Steel carriers of up to 1,000 kg rest on a vehicle's lifting platform. The rear end of the platform needs a surface that grips and doesn't mark them. Positions are from the platform's centre, y to the rear.

- Platform: painted steel, 600 mm wide, ending at y = 770 mm with 140 mm corner radii.
- A 58 mm locating pin stands at x = 231, y = 549 mm. It is cylindrical for 18 mm above the platform, and the carrier needs at least 10 mm of that.
- Holes for lifting eyes reach to y = 364 mm and stay open.
- Four flush screw heads lie beneath the surface and must be reachable in service.
- Load: 9.8 kN if the carrier bears on this end alone.
- Oil film likely. 200 a year.

Oil rules out natural rubber, so the pad is nitrile (NBR) sheet. A steel-rule die cuts outline and window in one stroke, and is cheap enough for 200 a year.

The pad follows the platform's edge and its 140 mm corners. It is 395 mm long, so it starts at y = 375 mm, 11 mm clear of the eye holes. The inner corners have 90 mm radii. Area is about 0.217 m², so the full load presses with only 0.045 MPa when spread evenly.

At 6 mm thick it leaves 12 mm of the pin's cylinder for the carrier. The pin's window is 76 × 108 mm, clearing it by 9 mm across and 25 mm along, so the rubber never rides up the pin. The pad is held by tape and covers the screw heads; it peels off to reach them or when worn.

The model, in CadQuery:

```python
"""Rear pad, lying on z = 0. It is drawn at -y, with its window at -x: turn it by 180 degrees about the platform's centre to fit it at the rear."""

import cadquery as cq

PLATFORM_W = 600
PLATFORM_L = 1540
PLATFORM_R = 140
PAD_L = 395
PAD_R = 90
PAD_T = 6
PIN_WINDOW = (76, 108)
CONE_X = 231
CONE_Y = 549

window = (
    cq.Workplane("XY")
    .center(-CONE_X, -CONE_Y)
    .rect(*PIN_WINDOW)
    .extrude(PAD_T)
    .edges("|Z")
    .fillet(6)
)

pad = (
    cq.Workplane("XY")
    .center(0, (PAD_L - PLATFORM_L) / 2)
    .rect(PLATFORM_W, PAD_L)
    .extrude(PAD_T)
    .edges("|Z and <Y")
    .fillet(PLATFORM_R)
    .edges("|Z and >Y")
    .fillet(PAD_R)
    .cut(window)
)

result = pad
```
